On a benchtop engraver a moving plinth passes two fixed uprights with only 5 mm to spare, and fingers can be crushed there. A marking must warn the operator on each side.

- Place: the flat, anodised deck, directly in front of each upright.
- Free strip: 52 mm wide, between the plinth's side and the deck's edge; the upright's front face closes its rear end.
- The plinth's skirt runs 2 mm above the deck beside this strip.
- It must be readable from the front of the machine and survive chips, wiping and hands.
- It carries no load.
- 400 a year, two per machine.

The warning belongs where the hand would be, so it lies on the deck right at the upright's foot. A self-adhesive PET film needs no holes in the deck and stands up to wiping.

At 40 mm wide it leaves 12 mm of the 52 mm strip free, so it can be placed clear of both the plinth and the deck's edge. The 56 mm length runs forward, where there is room for a symbol and text. The film is 0.25 mm thick, far below the skirt's 2 mm gap, should a corner ever stray under it. The corners are rounded to 2 mm because sharp ones lift first when the deck is wiped.

The outline is laser-cut, so 400 a year need no cutting die.

A blank film would warn nobody, so it carries the sign for crushing of hands (ISO 7010 W024), 34 mm wide, with the words "Keep hands clear" below it, both in black and upright to a reader at the front of the machine. The sign is 29 mm high, which leaves 27 mm of the length for the words, in two lines with capitals 4 mm high. The print goes in mirror image on the back of clear film, where chips and wiping can't reach the ink. Opaque yellow covers the whole back behind it, because black print would be lost against the near-black deck.

CAD program (build123d, mm):

```python
"""Warning label."""

from build123d import *

LABEL_W = 40
LABEL_L = 56
LABEL_T = 0.25


def rect(u, v, r=0):
    """The corners of a rectangle between limits; a single number is a centred width."""
    (u0, u1), (v0, v1) = (w if isinstance(w, (tuple, list)) else (-w / 2, w / 2) for w in (u, v))
    return [(u0, v0, r), (u1, v0, r), (u1, v1, r), (u0, v1, r)]


def outline(plane, corners, edge=fillet):
    """A sketch through corners (u, v) or (u, v, size of the round or chamfer there)."""
    with BuildSketch(plane) as sketch:
        Polygon(*[c[:2] for c in corners], align=None)
        for u, v, *size in corners:
            if size and size[0]:
                edge(sketch.vertices().sort_by_distance((u, v, 0))[0], size[0])
    return sketch.sketch


def pad(axis, span, corners, mode=Mode.ADD):
    """Extrudes an outline along X (corners in y, z), Y (in x, z) or Z (in x, y) over span."""
    low, high = sorted(span) if isinstance(span, (tuple, list)) else (-span / 2, span / 2)
    plane = {"X": Plane.YZ.offset(low), "Y": Plane.XZ.offset(-high), "Z": Plane.XY.offset(low)}[axis]
    extrude(outline(plane, corners), amount=high - low, dir=plane.z_dir, mode=mode)


# Clear film, printed in mirror image on its underside: ISO 7010 W024 above "Keep hands clear",
# black, with their tops toward +Y; then opaque yellow all over
with BuildPart() as label:
    pad("Z", (0, LABEL_T), rect(LABEL_W, LABEL_L, 2))

result = label.part
```
